The forearm of a small robot is turned by this pulley, driven by a 15 mm wide HTD belt of 3 mm pitch from a 30-tooth pulley at a third of its speed. It mounts on the end of a 30 mm spindle with a 14 mm bore, four M3 threads on a 24 mm circle and two 4 mm dowels on a 22 mm circle that stand out by 9 mm, and it must also press the shims (42 mm outside) against the joint's bearing. With the spindle's end as zero and outward positive, the belt's centre is at 14 mm and the arm's face at 3, with a 55 mm bore round the spindle and a ring-shaped rebate in it, down to -1, from radius 30.5 to 41.5 and over 194 degrees, which is there to limit the forearm to 166 degrees of travel. At mid-travel the rebate's middle lies 30 degrees anticlockwise from one of the dowels, seen from outside. The arm's end is rounded to a radius of 36, so the rebate is open outward there, and the wall that stops the opened forearm reaches only to 36. The torque reaches 9 N m, and two pulleys are built a year.

A third of the speed means 90 teeth, a pitch radius of 43 mm. Two a year are printed in PETG, axis upright, with the 16.5 mm wide toothed face on the bed, so that every tooth has the same outline through all layers.

Torque passes through the dowels: 9 / 0.022 = 409 N each, about 12 MPa on the plastic. Their holes are reamed to 4.04, so the pulley still comes off by hand. Four M3 screws with 13 mm under their heads hold it on. A hub of 44 mm covers the shims. The dowels also centre the pulley, as they have 0.04 of play and the short spigot has 0.2 in the spindle's bore.

The stop is a lug on the inner face. It spans 28 degrees, which leaves 194 - 28 = 166 of travel. It lies between radius 31 and 41, 0.5 clear of the rebate's walls and floor. With the forearm opened it meets the arm only from radius 31 to 36, and over 3.5 of its height. At 9 N m it then takes 9 / 0.0335 = 269 N, which is 15 MPa on the faces that meet and, on 176 mm2 of layer, 1.5 MPa in shear; PETG bears both.

Six 13 mm windows lighten the web.

The model, in build123d:

```python
"""Elbow pulley. z = 0 lies on the spindle's end, the teeth below."""

import math
from build123d import *

Z = Vector(0, 0, 1)
ORIGIN = (0, 0, 0)
UP = (Align.CENTER, Align.CENTER, Align.MIN)
CUT = Mode.SUBTRACT


def polar(r, angle):
    return r * math.cos(math.radians(angle)), r * math.sin(math.radians(angle))


def ring(d, angles=(45, 135, 225, 315)):
    return [polar(d / 2, a) for a in angles]


def on_z(points, z):
    return [(x, y, z) for x, y in points]


def pitch_radius(teeth, form):
    return teeth * form["pitch"] / (2 * math.pi)


def centres(form, large, small, belt):
    """The distance between the axes at which a belt of so many teeth is taut."""
    r1, r2, c = pitch_radius(large, form), pitch_radius(small, form), belt * form["pitch"] / 2
    for _ in range(30):
        a = math.asin((r1 - r2) / c)
        c = (belt * form["pitch"] - r1 * (math.pi + 2 * a) - r2 * (math.pi - 2 * a)) / (2 * math.cos(a))
    return c


CLEAR = {2: 2.5, 3: 3.4, 4: 4.5, 5: 5.5}  # clearance holes
HEAD_ROOM = {2: 4.8, 3: 6.2, 4: 7.8, 5: 9.5}  # counterbores
DOWEL_SLIP = 4.04
SLIP = 0.2  # play on the diameter where a print slips on
LEAD_IN = 0.5
HTD3 = dict(pitch=3, back=0.8, land=0.381, tooth=(1.9, 1, 1.15), groove=(2, 1.4, 1.28), width=15)
TAPER_SPAN, TAPER_SHIM = 44, (42, 1)  # DIN 988 rings of 0.1 to 1 under the pulley's hub are chosen to leave no play
JOURNAL_L = TAPER_SPAN + TAPER_SHIM[1]
SPINDLE_BORE = 14
FLANGE_T = 6
DISC_BOLTS = ring(24)
END_DOWELS = ring(22, (0, 180))
DISC_D = 48
DISC_PILOT = 3
UPPER_L = 260
J3_TEETH = 90
J3_PINION = 30
J3_BELT = 137
ECCENTRIC = 4
J3_MOTOR = (ECCENTRIC, UPPER_L - math.sqrt(centres(HTD3, J3_TEETH, J3_PINION, J3_BELT) ** 2 - ECCENTRIC**2))
LINK_Y = (44, 88)
J3_BELT_Y = 99
J3_FACE = 16.5
PULLEY_DOWEL_HOLE = 10.5
PULLEY_GRIP, PULLEY_WINDOWS, PULLEY_WINDOW_D = 13, ring(62, range(0, 360, 60)), 13
J3_LUG_R, J3_LUG_ANGLE, J3_LUG_HALF, J3_REBATE = (31, 41), -30, 14, 4  # the lug on the pulley's inner face runs in the arm's rebate, and meets its ends
FRAME_Y = (24, 34)
J3_POSE = 38.3


def facing(point, way, x=None):
    """The place at a point whose z points that way."""
    return Plane(origin=point, x_dir=x, z_dir=way).location


def boss(points, way, d, length, mode=Mode.ADD):
    with Locations(*[facing(p, way) for p in points]):
        Cylinder(d / 2, length, align=UP, mode=mode)


def bore(points, way, d, depth):
    boss(points, way, d, depth, CUT)


def lead_in(point, way, d):
    with Locations(facing(point, way)):
        Cone(d / 2 + LEAD_IN, d / 2, LEAD_IN, align=UP, mode=CUT)


def seat(point, way, d, depth):
    bore([point], way, d, depth)
    lead_in(point, way, d)


def counterbore(points, way, m, head, through):
    bore(points, way, HEAD_ROOM[m], head)
    bore(points, way, CLEAR[m], through)


def dowel_holes(points, way, depth, d=DOWEL_SLIP):
    for p in points:
        seat(p, way, d, depth)


def teeth(count, form, phase=0):
    """The outline of a timing pulley, with a groove at the angle phase."""
    r, (mouth, floor, depth) = pitch_radius(count, form) - form["land"], form["groove"]
    corners = [(r, -mouth), (r - depth, -floor), (r - depth, floor), (r, mouth)]
    with BuildSketch(mode=Mode.PRIVATE) as outline:
        Polygon(*[polar(radius, phase + 360 * k / count + math.degrees(w / 2 / r)) for k in range(count) for radius, w in corners], align=None)
    return outline.sketch


def lug(plane, radii, middle, half, height, mode=Mode.ADD):
    """A sector of a ring about the plane's origin: one half of a hard stop."""
    inner, outer = ([polar(r, middle + k * half) for k in (-1, 0, 1)] for r in radii)
    with BuildSketch(mode=Mode.PRIVATE) as sector:
        with BuildLine():
            ThreePointArc(*outer)
            Line(outer[2], inner[2])
            ThreePointArc(*inner[::-1])
            Line(inner[0], outer[0])
        make_face()
    extrude(plane * sector.sketch, amount=height, dir=plane.z_dir, mode=mode)


J3_BELT_ANGLE = math.degrees(math.atan2(J3_MOTOR[1] - UPPER_L, J3_MOTOR[0]))
ELBOW_PULLEY_L = J3_BELT_Y + J3_FACE / 2 - (FRAME_Y[1] + FLANGE_T + JOURNAL_L)

with BuildPart() as pulley:
    boss([ORIGIN], Z, SPINDLE_BORE - SLIP, DISC_PILOT)
    chamfer(pulley.edges().sort_by(Axis.Z)[-1], LEAD_IN)
    boss([ORIGIN], -Z, DISC_D - 4, ELBOW_PULLEY_L)
    extrude(Plane.XY.offset(-ELBOW_PULLEY_L) * teeth(J3_TEETH, HTD3, J3_BELT_ANGLE + J3_POSE), amount=J3_FACE)
    counterbore(on_z(DISC_BOLTS, -ELBOW_PULLEY_L), Z, 3, ELBOW_PULLEY_L - PULLEY_GRIP, ELBOW_PULLEY_L)
    dowel_holes(on_z(END_DOWELS, 0), -Z, PULLEY_DOWEL_HOLE)
    bore(on_z(PULLEY_WINDOWS, -ELBOW_PULLEY_L), Z, PULLEY_WINDOW_D, J3_FACE)
    lug(Plane.XY.offset(J3_FACE - ELBOW_PULLEY_L), J3_LUG_R, J3_LUG_ANGLE, J3_LUG_HALF, J3_BELT_Y - J3_FACE / 2 - LINK_Y[1] + J3_REBATE - 0.5)

result = pulley.part
```
